The robot's cables rise through the middle of its base joint, which is full of gear grease. We need the tube that keeps the two apart. It is fixed in the turning frame and swings ±165° with it, at up to 180°/s.

Measure from the shoulder in the frame, downward. Above the shoulder is a 68 mm bore, 17 mm long, that ends at the deck. Below it is a 76 mm counterbore, 3 mm deep. A gear and a reducer tube spin round the sleeve from 14 to 149 mm below; their smallest bore is 76 mm. A stationary lip seal for a 70 mm shaft sits from 201.8 to 211.8 mm below. The top mouth takes a rubber cable grommet made for a 56 mm bore. Coolant can lie on the deck, and the cables twist and rub at both mouths. We build 400 a year.

The seal and the grommet settle two diameters: 70 mm outside and 56 mm inside, a 7 mm wall. I turn the sleeve from C45 tube and grind the seal's land and the press seat.

The 70 mm land runs 215 mm down from the shoulder, 3.2 mm past the seal. It leaves 3 mm all round inside the 76 mm reducer tube. The upper end is 68.08 mm, a press fit of 0.08 mm in the frame's bore, so no screw or key is needed. The step up to 70 mm stops it against the frame's shoulder.

The sleeve is 240 mm long. Its top therefore stands 8 mm above the deck, and shallow coolant cannot run into the mouth. Both inner mouths have a 3 mm chamfer, because the cables twist there and would chafe on a sharp edge.

The part in build123d (millimetres):

```python
"""Cable sleeve, upright: z = 0 is its lower end, the frame's shoulder is at z = 215 and the deck at z = 232.

DISC_TOP (the deck), SLEEVE_Z (the lower end), SLEEVE_SHOULDER and SLEEVE_TOP are heights above the robot's sole.
"""

from collections import namedtuple
from build123d import *

DRIVE = 0.08  # the sleeve's press seat is so much over the frame's bore
LEAD_IN = 0.5  # default chamfer; the sleeve sets its own, 1 outside and 3 inside
DISC_TOP = 326
SLEEVE_Z = 94
SLEEVE_SHOULDER = 309
SLEEVE_TOP = DISC_TOP + 8


def outline(corners):
    """A polygon whose corners (x, y, radius) are rounded."""
    turn = sum(a[0] * b[1] - a[1] * b[0] for a, b in zip(corners, corners[1:] + corners[:1]))
    with BuildSketch() as sketch:
        Polygon(*[c[:2] for c in (corners if turn > 0 else corners[::-1])], align=None)
        for x, y, *radius in corners:
            if any(radius):
                fillet(sketch.vertices().sort_by_distance((x, y, 0))[0], radius[0])
    return sketch.sketch


Turned = namedtuple("Turned", "outside inside", defaults=((),))  # points (diameter, z), z rising


def steps(start, *lands, hole=False, edge=LEAD_IN):
    """A stepped profile from lands (diameter, up to z), with its outer corners broken."""
    way, points = (1 if hole else -1), []
    for k, (d, end) in enumerate(lands):
        first, last = (not 0 <= n < len(lands) or way * (lands[n][0] - d) > 2 * edge + 0.1 for n in (k - 1, k + 1))
        points += [(d + 2 * way * edge, start), (d, start + edge)] if first else [(d, start)]
        points += [(d, end - edge), (d + 2 * way * edge, end)] if last else [(d, end)]
        start = end
    return points


def bores(start, *lands, edge=LEAD_IN):
    return steps(start, *lands, hole=True, edge=edge)


def section(piece):
    inside = piece.inside or [(0, piece.outside[0][1]), (0, piece.outside[-1][1])]
    return Plane.XZ * outline([(d / 2, z) for d, z in [*piece.outside, *inside[::-1]]])


SLEEVE_BORE = 56
CABLE_SLEEVE = Turned(steps(0, (70, SLEEVE_SHOULDER - SLEEVE_Z), (68 + DRIVE, SLEEVE_TOP - SLEEVE_Z), edge=1), bores(0, (SLEEVE_BORE, SLEEVE_TOP - SLEEVE_Z), edge=3))

with BuildPart() as sleeve:
    revolve(section(CABLE_SLEEVE), Axis.Z)

result = sleeve.part
```
